A robot's drive cover is open on the side where an arm slides past, and fingers must be kept out there. Take x from the carriage web's middle, with y and z from the middle of its slide rails.

The cover's rim lies at x -1.4. Its outline runs through (y, z) = (-88, 365), (-147, 365) rounded 60, (-268, 62) rounded 30, (-245, -68) rounded 22, and (-185, -68). Two posts with M4 threads end at x -2, at y -146, z 148 and 180. The arm's stop lugs pass at x -7.5, between y -123 and -89. A drive plate crosses the opening behind y -176.5 up to z 96, and its screw heads stand out to y -182.5. The carriage's web begins at y -164.5, with its top at z 119, and screw heads over it reach z 128 from y -121 on. Only light knocks act on it. Make 150 a year.

The space decides this piece: between the posts' ends at x -2 and the passing lugs at x -7.5 there are 5.5 mm. A flat sheet of 3 mm leaves 2.5 mm for the arm to pass. A rib or flange on that side would be struck.

I have it routed from ABS sheet, which needs no mould. A laser would melt the edges and give off hydrogen cyanide. The outer edge follows the cover's rim, with a seam of 0.6 mm between them. The inner edge steps round the machinery. It stays 8.5 mm in front of the drive plate and 2.5 mm in front of that plate's screw heads. At z 99 it turns in over the plate's top and rises before the web's end, 3 mm off each, then slopes over the web to z 130.5, which passes 2.5 mm over the screw heads there. A plain slope from z 112 to z 135 would leave a hole about 20 mm across between plate, web and sheet, and 16 mm over the web, where a finger of 12 mm goes in toward the belt's rollers. This edge leaves 11.5 mm at most.

Two button-head M4 hold it on the posts. They sit at y -146, outside the lugs' path, so their heads may stand proud.

The sheet alone is no guard, and does not keep all fingers out. Behind y -88 the cover's side stays open, as a motor and a moving cable chain cross the sheet's plane there, and the belt's rollers stand out through the web to x -21.7, beyond the sheet. So I ask the designer of the robot's cell for a fence 2 m high, at least 850 mm outside all that the robot moves, with an interlocked gate, which stops it when opened. No robot may be used before it has that fence.

The model, in CadQuery:

```python
"""Sub cover cheek. Shuts the sub cover on the arm's side."""

import cadquery as cq

PLATE = 3
WEB_END = -164.5
SUB_COVER_X = (-2, 68.5)
SUB_COVER = [(96, 206, 14), (96, 365, 14), (-147, 365, 60), (-268, 62, 30), (-245, -68, 22), (9, -68, 14), (9, 206, 8)]
BELT_W = 25
PULLEY_GAP = 3
BELT_Z = -(2 * PULLEY_GAP + BELT_W / 2)
CLEARANCE = {3: 3.4, 4: 4.5, 5: 5.5, 6: 6.6, 8: 9}

LIFT_BELT_Y = WEB_END - BELT_Z


def prism(start, end, corners):
    """Extrudes corners (y, z), or (y, z, radius) where they are rounded, along x."""
    body = cq.Workplane("YZ", origin=(start, 0, 0)).polyline([c[:2] for c in corners]).close().extrude(end - start)
    for c in corners:
        if len(c) > 2:
            corner = cq.selectors.NearestToPointSelector(((start + end) / 2, c[0], c[1]))
            body = body.edges("|X").edges(corner).fillet(c[2])
    return body


CHEEK_POSTS = [(LIFT_BELT_Y, z) for z in (148, 180)]

edge = SUB_COVER_X[0]
cheek = prism(edge - PLATE, edge, SUB_COVER)
# a tongue fills the corner between drive plate and web, against fingers
cheek = cheek.cut(
    prism(edge - PLATE, edge, [(-185, -100), (-185, 99, 4), (-167.5, 99, 4), (-167.5, 122, 4), (-126, 130.5, 4), (-88, 130.5, 4), (-88, 400), (150, 400), (150, -100)])
)
cheek = cheek.cut(
    cq.Workplane("YZ", origin=(edge - PLATE, 0, 0)).pushPoints(CHEEK_POSTS).circle(CLEARANCE[4] / 2).extrude(PLATE)
)

result = cheek
```
